We need the removable deck on which the user lays greasy parts inside a parts washer's tub. Fluid runs back through it.

Take the tub's centre as datum, x along its length. The long walls are 480 mm apart inside. Each has a horizontal rounded ledge, standing 9 mm in from the wall, with a crest radius of 17 mm. Measured 2 mm off the wall, each ledge is 483 mm long and centred. The deck lies on these two ledges and must not wander off them. It lifts out by hand.

A parts basket stands on it on four conical feet, 12 mm across at the tip and widening 2 mm per mm of height. The feet are at x = -169 and -69, y = -30 and 188, and must not slide.

Load: 200 N spread over the deck. The fluid is water-based cleaner, at least 3 L/min. Along x, keep within 255 mm of the centre. We build 20,000 a year.

The deck spans 476 mm between ledges with nothing under its middle, so its edges have to stiffen it. I blank and pierce it from 1.2 mm DC01, bend four 22 mm flanges and powder coat it.

The long edges turn up. Their rounded bends lie on the ledges, and the lips keep parts from rolling off. At 476 mm wide the deck has 2 mm of play to each wall. Pushed fully to one side, it still overlaps the other ledge by 5 mm.

The end flanges turn down and run from ledge to ledge as beams. Their lugs reach past the ledge ends with about 1 mm of play, which locates the deck lengthwise. That makes it 487 mm long.

As a flat plate held at its edges, the deck sees about 39 MPa under 200 N and sags some 5.5 mm.

Forty-nine 6 mm holes drain it. Four 15 mm holes let the basket's feet sink 1.5 mm and hold them.

The part in CadQuery (millimetres):

```python
"""Work shelf. The long edges are turned up and lie on the beads, which are the tub's ledges. The ends are turned down, and their lugs straddle the beads' ends."""

import cadquery as cq

BEAD_L = 494  # over the ledge's flared foot at the wall; 483 at the lugs' tips
WORK_L, WORK_W, WORK_H, WORK_T, WORK_R, WORK_CORNER, WORK_LUG = BEAD_L - 7, 476, 22, 1.2, 1.5, 4, 14
WORK_HOLE, WORK_GRID = 6, (48, 40, 7, 7)
BASKET_AT = (-119, 79)
FOOT_D = 12
FOOT_SINK = 1.5
FOOT_GRID = (100, 218, 2, 2)
UP = (True, True, False)


def bent(span, run):
    """A sheet along x with both edges turned up, span wide over the lips, its underside at z = 0."""
    outside = (
        cq.Workplane("XY")
        .box(run, span, WORK_H, centered=UP)
        .edges("|X and <Z")
        .fillet(WORK_R + WORK_T)
    )
    inside = (
        cq.Workplane("XY", origin=(0, 0, WORK_T))
        .box(run, span - 2 * WORK_T, WORK_H, centered=UP)
        .edges("|X and <Z")
        .fillet(WORK_R)
    )
    return outside.cut(inside)


long_edges = bent(WORK_W, WORK_L - 2 * WORK_CORNER)
ends = (
    bent(WORK_L, WORK_W - 2 * WORK_CORNER)
    .rotate((0, 0, 0), (1, 0, 0), 180)
    .rotate((0, 0, 0), (0, 0, 1), 90)
    .translate((0, 0, WORK_T))
)
lugs = (
    cq.Workplane("XY", origin=(0, 0, WORK_T - WORK_H))
    .rarray(WORK_L - WORK_T, 1, 2, 1)
    .box(WORK_T, WORK_W, WORK_LUG, centered=UP)
)
holes = cq.Workplane("XY").rarray(*WORK_GRID).circle(WORK_HOLE / 2).extrude(WORK_T)
foot_holes = (
    cq.Workplane("XY", origin=(*BASKET_AT, 0))
    .rarray(*FOOT_GRID)
    .circle(FOOT_D / 2 + FOOT_SINK)
    .extrude(WORK_T)
)

result = ends.union(long_edges).union(lugs).cut(holes).cut(foot_holes)
```
